We need the piece that ties a plastic reduction gear to its steel shaft in a model truck's drive line. Measure along the shaft from the gear's middle plane, positive to the rear.

- Shaft: 5 mm, with a 2 mm steel pin, 10 mm long, pressed across it at −2.5.
- Front ball bearing: its inner ring, 6.5 mm across, bears on your part at −6.5. Nothing may touch the outer ring or its shield, which begins at 6.6 mm across and lies 0.2 mm below the bearing's face.
- Gear: acetal, with a boss 18 mm across. From −6 to +2 it will be shaped inside to suit your part; behind +2 it rides on the shaft.

The torque is 1.1 N m and comes in jolts, at up to 8,400 rpm. Keep the pressure on the acetal below 10 MPa. The gear must come off for replacement. We build 10,000 a year.

A pin bearing straight on acetal would dig in under jolts, so this part takes the pin's load in metal and spreads it over a larger face. A hexagon does that and can be turned from 6061-T6 hexagon bar with its flats ready made.

At 12 mm across flats and 8 mm long, the peak pressure on the gear is 1,100 / (6 × ½ × 3.46 × 8 × 2.31), about 6 MPa. The pin presses on the aluminium with 147 N over 2.5 × 2 mm on each side, 29 MPa.

The 10 mm pin ends 1 mm below the flats, so the gear covers it and it cannot work out. At the front a shoulder 6.6 mm across and 0.5 mm long meets only the bearing's inner ring. The bore is reamed to 5.02 mm so that the gear runs true. The rear end's corners are chamfered to lead the gear on.

The model, in FreeCAD:

```python
"""Spur hub."""

import FreeCAD as App
import Part
from FreeCAD import Vector
from math import cos, radians, sin, sqrt

CUP_BORE = 5.02
SPUR_HUB = 6.5
SPUR_PIN = -2.5
SPUR_HEX, SPUR_HEX_Z, SPUR_SHOULDER = 12, (-6, 2), 6.6  # a pinned metal hexagon carries the spur


def polar(r, angle, z=0):
    return Vector(r * cos(radians(angle)), r * sin(radians(angle)), z)


def hex_nut_blank(flats, low, high):
    """A hexagon with its top corners turned off at 45 degrees."""
    height = high - low
    corners = [polar(flats / sqrt(3), 60 * k, low) for k in range(6)]
    hexagon = Part.Face(Part.makePolygon(corners + corners[:1])).extrude(Vector(0, 0, height))
    cone = Part.makeCone(flats / 2 + height, flats / 2, height, Vector(0, 0, low))
    # the cone's seam goes to the middle of a flat, clear of the corners
    cone.rotate(Vector(0, 0, 0), Vector(0, 0, 1), 30)
    return hexagon.common(cone)


low, high = SPUR_HEX_Z
hub = hex_nut_blank(SPUR_HEX, low, high)
shoulder = Part.makeCylinder(SPUR_SHOULDER / 2, low + SPUR_HUB, Vector(0, 0, -SPUR_HUB))
bore = Part.makeCylinder(CUP_BORE / 2, high + SPUR_HUB, Vector(0, 0, -SPUR_HUB))
pin = Part.makeCylinder(1, 14, Vector(0, -7, SPUR_PIN), Vector(0, 1, 0))

result = hub.fuse(shoulder).cut(bore).cut(pin)
Part.show(result)
```
